- One of four supports that hold a heated deck above an instrument's base plate.
- Distance from base plate to deck underside: 83 mm.
- Fixed at each end on its axis by an M4 x 16 screw, through the 8 mm base plate below and the 6 mm deck above.
- Load on the four together: about 100 N of weight, and 12 N sideways when the stage on the deck reverses.
- Deck at up to 65 °C, base plate at about 25 °C. The deck and the chamber on it have 140 W of heaters in all, so little of it may leak away through the supports.
- Dry indoor air.
- 1,600 a year, four per instrument.

Heat, not strength, chooses the material. A 16 mm bar of stainless steel 303 passes 16 W/mK x 201 mm² x 40 K / 83 mm = 1.6 W, or about 6 W for all four. In aluminium the same posts would drain about 65 W, nearly half of the heaters' output.

The 16 mm diameter gives a broad seat around each M4 screw. A quarter of the side load, 3 N, bends a post by less than 0.001 mm even if its top is free.

The post is a plain length of bar: sawn a little long, faced square to 83 mm in a lathe, then drilled and tapped M4 13 mm deep at both ends. The four of one instrument must agree in length within 0.05 mm, or their screws twist the deck under the stage. The screws reach 8 mm into the lower end and 10 mm into the upper, so neither bottoms. Both ends are alike, and the post can't be fitted upside down.

CAD program (build123d, mm):

```python
"""Post."""

from build123d import *

Z = Vector(0, 0, 1)
CUT = Mode.SUBTRACT
STANDING = (Align.CENTER, Align.CENTER, Align.MIN)
BASE_TOP = 35
DECK_Z = 118


def seat(at, out=Z, x=None):
    return Location(Plane(origin=at, x_dir=x, z_dir=out))


def rods(points, d, length, way=Z, mode=Mode.ADD):
    with Locations(*[seat(p, way) for p in points]):
        Cylinder(d / 2, length, align=STANDING, mode=mode)


def holes(points, d, depth, way=-Z):
    rods(points, d, depth, way, CUT)


with BuildPart() as post:
    rods([(0, 0, 0)], 16, DECK_Z - BASE_TOP)
    holes([(0, 0, 0)], 4, 13, Z)
    holes([(0, 0, DECK_Z - BASE_TOP)], 4, 13)

result = post.part
```
